To change colours, a plate reader turns one of four mirror modules into its vertical light path, while staff lift out another through a hatch, without tools. The modules are 30 mm wide, 34 mm long radially, and sit 90 degrees apart with their centres and 14 mm light bores at 45 mm radius, 5 mm above the disc's underside; each has a 6.5 mm blind hole 12 mm outward from its centre, for a 3 mm key pin, and a 5 x 2 mm magnet 11 mm to the left and 2 mm outward. A spindle holds the disc from above by a face 8 mm over the underside, a 7.98 mm spigot and M3 threads 7 mm to each side; a 6 mm index pin must pass a sensor at 27 mm radius, the box walls are 72 mm from the axis, the objective rises to 1 mm below, and 200 are made yearly.

Each module has to return to the same place, so it drops into a milled pocket. All four pockets and the centre hole are cut in one set-up from 8 mm 6061-T6 plate.

A pocket is 30.1 x 34.1 mm and 3 mm deep, which leaves 0.05 mm a side. A 1.5 mm bevel leads the module in, and 7 mm reliefs make room for its square corners. At 140 mm across, the disc keeps 3.8 mm of rim outside them and 2 mm to the box.

Aluminium doesn't attract magnets, so each pocket has a recess for a magnet of its own. The key pin is pressed into a 2.98 mm hole; a module put in backwards stands visibly high on it.

The index pin sits at 45 degrees between two stations. In line with one, it would reach into the pocket, which begins at 28 mm radius. Black anodising limits stray light.

CAD program (CadQuery, mm):

```python
"""Changer disc."""

from math import cos, pi, sin
import cadquery as cq

CLEAR, TIGHT = {3: 3.4, 4: 4.5, 5: 5.5}, 0.02  # holes for pressed pins and bushes are reamed TIGHT under size

PLATE = 8
SPIGOT = 8
CHANGER_R = 45
DISC_Z = 299
MODULE = (30, 34, 33)
MODULE_Z = 304
MODULE_KEY = (0, 12)
MODULE_MAGNET = (-11, 2)
MAGNET = (5, 2)
POCKET_LEAD = 1.5
INDEX_R = 27
INDEX_PIN = (INDEX_R * cos(pi / 4), INDEX_R * sin(pi / 4))

floor = MODULE_Z - DISC_Z
width, length = MODULE[0] + 0.1, MODULE[1] + 0.1

pocket = (
    cq.Workplane("XY", origin=(0, CHANGER_R, floor))
    .rect(width, length)
    .extrude(PLATE - POCKET_LEAD - floor)
)
lead_in = (
    cq.Workplane("XY", origin=(0, CHANGER_R, PLATE - POCKET_LEAD))
    .rect(width, length)
    .workplane(offset=POCKET_LEAD)
    .rect(width + 2 * POCKET_LEAD, length + 2 * POCKET_LEAD)
    .loft(ruled=True)
)
corners = (
    cq.Workplane("XY", origin=(0, CHANGER_R, floor))
    .rect(width - 2, length - 2, forConstruction=True)
    .vertices()
    .circle(7 / 2)
    .extrude(PLATE - floor)
)
magnet = (
    cq.Workplane("XY", origin=(0, CHANGER_R, floor))
    .center(*MODULE_MAGNET)
    .circle((MAGNET[0] + 0.1) / 2)
    .extrude(-(MAGNET[1] + 0.05))
)
pocket = pocket.union(lead_in).union(corners).union(magnet)

disc = cq.Workplane("XY").circle(140 / 2).extrude(PLATE)
for a in range(0, 360, 90):
    disc = disc.cut(pocket.rotate((0, 0, 0), (0, 0, 1), a))

top = disc.faces(">Z").workplane(origin=(0, 0, PLATE))
disc = (
    top.polarArray(CHANGER_R, 0, 360, 4)
    .hole(14)
    .faces(">Z")
    .workplane(origin=(0, 0, PLATE))
    .polarArray(CHANGER_R + MODULE_KEY[1], 0, 360, 4)
    .hole(3 - TIGHT)
    .faces(">Z")
    .workplane(origin=(0, 0, PLATE))
    .pushPoints([(-7, 0), (7, 0)])
    .hole(CLEAR[3])
    .faces(">Z")
    .workplane(origin=(0, 0, PLATE))
    .hole(SPIGOT + TIGHT)
    .faces(">Z")
    .workplane(origin=(0, 0, PLATE))
    .pushPoints([INDEX_PIN])
    .hole(6 - TIGHT)
)

result = disc
```
